- One half of the fixed, innermost section of a telescopic mast. The other half meets it on the mast's middle plane.
- Datum: top of the foot plate, middle plane. The mast's seat on it is 196 × 146 mm; this half stands on 98 of that length.
- Inside: a lift cylinder 85 across, its axis 38 from the middle plane. Its valve, 75 high at the foot, needs hand room from both sides within 50 of that plane.
- Outside: the next section slides 10 mm away all round. Stowed, its head plate lies 1,520 above the foot.
- Guide pads at the top hook 3 mm over the end. Their M5 screws lie 10 below it: two on the end wall, 53 either side of its middle, and one on each side wall, 78 from the middle plane.
- Loads: 3.1 kN m at the foot, 3.7 kN on a pad.
- Outdoors; 200 a year.

A closed box is wanted, yet a folded sheet can't close on itself. Two channels welded edge to edge can, and their seams then run down the middle of the side walls, where front-to-back bending gives almost no stress.

The channel is laser-cut 4 mm S355, in its cold-forming grade because the folds have an inside radius of only 4 mm. At the foot, 3.1 kN m over the box's 144 cm³ is 21.5 MPa, with the valve openings taken off. The pads press close to the folds, where the wall is stiff.

Height is 1,516 mm: the pads' 3 mm hooks then clear the stowed head plate by 1 mm. Each side wall is cut back 50 mm from the seam to a height of 170, which leaves about 95 mm of hand room above the valve. The cut's corner has a 20 mm radius. Four 5.5 mm holes take the pad screws.

CAD program (CadQuery, mm):

```python
"""First mast half. Here z = 0 is the ground, and the top of the foot plate lies at z = 96; the middle plane is x = 0."""

import cadquery as cq

CLEAR = {3: 3.4, 4: 4.5, 5: 5.5, 6: 6.6, 8: 9, 10: 11, 12: 13.5, 16: 17.5}  # clearance holes by thread
BEND_R = {2: 2, 3: 4, 4: 4, 8: 10}  # inside radius by sheet thickness
BOTTOM_Z = 60
MAST_FLOOR_T = 16
MAST_L = 280
MAST_W = 230
MAST_T = 4
MAST_GAP = 10
FOOT_Z, FOOT_T = BOTTOM_Z + MAST_FLOOR_T, 20
SECTION = {n: (MAST_L - 2 * (4 - n) * (MAST_T + MAST_GAP), MAST_W - 2 * (4 - n) * (MAST_T + MAST_GAP)) for n in (1, 2, 3, 4)}
HEAD_Z = {2: 1616, 3: 1644, 4: 1672}
LIP_T = 3
SECTION_Z = {1: (FOOT_Z + FOOT_T, HEAD_Z[2] - LIP_T - 1), 2: (100, HEAD_Z[3] - LIP_T - 1), 3: (122, HEAD_Z[4] - LIP_T - 1), 4: (144, 1729)}
PAD_LANE = 20
PAD_SCREW = 10
VALVE_WINDOW = (100, 170)


def pad_spots(n):
    """Lanes of the pads between section n and the next wider one: x on its sides, y on its ends."""
    return SECTION[n][0] / 2 - PAD_LANE, SECTION[n][1] / 2 - PAD_LANE


def bar(length, width, height, r):
    """Upright block from the middle plane, with its two far corners rounded."""
    return (
        cq.Workplane("XY")
        .box(length, width, height, centered=(False, True, False))
        .edges("|Z and >X")
        .fillet(r)
    )


n = 1

(length, width), (z0, z1) = SECTION[n], SECTION_Z[n]

# folded sheet
half = (
    bar(length / 2, width, z1 - z0, BEND_R[MAST_T] + MAST_T)
    .cut(bar(length / 2 - MAST_T, width - 2 * MAST_T, z1 - z0, BEND_R[MAST_T]))
    .translate((0, 0, z0))
)

# valve window, open at the foot
window = (
    cq.Workplane("XZ", origin=(0, 0, z0))
    .rect(VALVE_WINDOW[0], 2 * VALVE_WINDOW[1])
    .extrude(width, both=True)
    .edges("|Y")
    .fillet(20)
)
half = half.cut(window)

# pad screws at the head
(x, y), z = pad_spots(n), z1 - PAD_SCREW
end_holes = cq.Workplane("YZ").pushPoints([(-y, z), (y, z)]).circle(CLEAR[5] / 2).extrude(length)
side_holes = cq.Workplane("XZ").center(x, z).circle(CLEAR[5] / 2).extrude(width, both=True)
half = half.cut(end_holes).cut(side_holes)

result = half
```
